An encoder reads a small magnet that turns with a motor's rotor. This stub carries the magnet. Distances run back from the rotor shaft's rear face.

- Rotor shaft: steel, with a bore 16 across and 18 deep
- Encoder magnet: 10 across, 2.5 thick, bonded, its outer face at 12.3 and 1.5 mm from the sensor
- A fixed web from 5 to 8, fitted after the stub, has a 15 mm hole that the stub passes through
- The rotor's strong magnets must not disturb the reading through this piece
- 2000 rpm, reversing, about 100 °C
- Goes in after the rotor, from the rear, and must stop at the right depth
- 400 a year

Ordinary steel would lead the rotor's field to the sensor. Stainless 303 is non-magnetic and cuts freely, so the whole stub is turned from bar.

The shank is 16.03 mm across and 16 long, a press fit that stops 2 mm short of the bore's floor. A collar, 22 across and 3 thick, lands on the shaft's face and sets the depth, which fixes the sensor's gap. It ends 2 mm before the web.

The nose is 14 mm, so it runs through the 15 mm hole with 0.5 mm all round, a narrow gap for grease to cross. A pocket in its end, 10.05 wide and 2.5 deep, centres the magnet flush with the tip and leaves a 2 mm wall.

The part in CadQuery (millimetres):

```python
"""Tail shaft. Non-magnetic, so that the rotor's field keeps away from the encoder's magnet."""

import cadquery as cq

LEAD_IN = 1.0
EDGE = 0.5
FLANGE_T = 60
HOUSING_L = 210
BRACKET_Y = FLANGE_T + HOUSING_L
SHAFT_END_Y = 301
GLUE = 0.05
TAIL_D = 16
TAIL_GRIP = 0.03
TAIL_L = 16
TAIL_COLLAR_D, TAIL_COLLAR_T, TAIL_NOSE_D = 22, 3, 14
TARGET_D, TARGET_T, TARGET_GAP, SENSOR_H = 10, 2.5, 1.5, 1.2  # the encoder's magnet, and its gap to the sensor that faces it
BOSS_H = 40
ENCODER_Y = BRACKET_Y + BOSS_H
BASE_T = 6
BOARD_Y = ENCODER_Y + BASE_T


def turned(outside):
    """The solid turned about z from a profile of (radius, z) corners that runs from front to rear."""
    points = [(0, outside[0][1]), *outside, (0, outside[-1][1])]
    return cq.Workplane("XZ").polyline(points).close().revolve(360, (0, 0), (0, 1))


TARGET_Y = BOARD_Y - SENSOR_H - TARGET_GAP
TAIL_NOSE_L = TARGET_Y - SHAFT_END_Y
TAIL_SHANK_R, TARGET_POCKET_R = (TAIL_D + TAIL_GRIP) / 2, (TARGET_D + GLUE) / 2
TAIL_OUTSIDE = [(TAIL_SHANK_R - EDGE, -TAIL_L), (TAIL_SHANK_R, -TAIL_L + LEAD_IN), (TAIL_SHANK_R, 0), (TAIL_COLLAR_D / 2, 0), (TAIL_COLLAR_D / 2, TAIL_COLLAR_T - EDGE),
                (TAIL_COLLAR_D / 2 - EDGE, TAIL_COLLAR_T), (TAIL_NOSE_D / 2, TAIL_COLLAR_T), (TAIL_NOSE_D / 2, TAIL_NOSE_L - EDGE), (TAIL_NOSE_D / 2 - EDGE, TAIL_NOSE_L)]
TAIL_POCKET = [(TARGET_POCKET_R, TAIL_NOSE_L - TARGET_T), (TARGET_POCKET_R, TAIL_NOSE_L - EDGE), (TARGET_POCKET_R + EDGE, TAIL_NOSE_L)]

result = turned(TAIL_OUTSIDE).cut(turned(TAIL_POCKET))
```
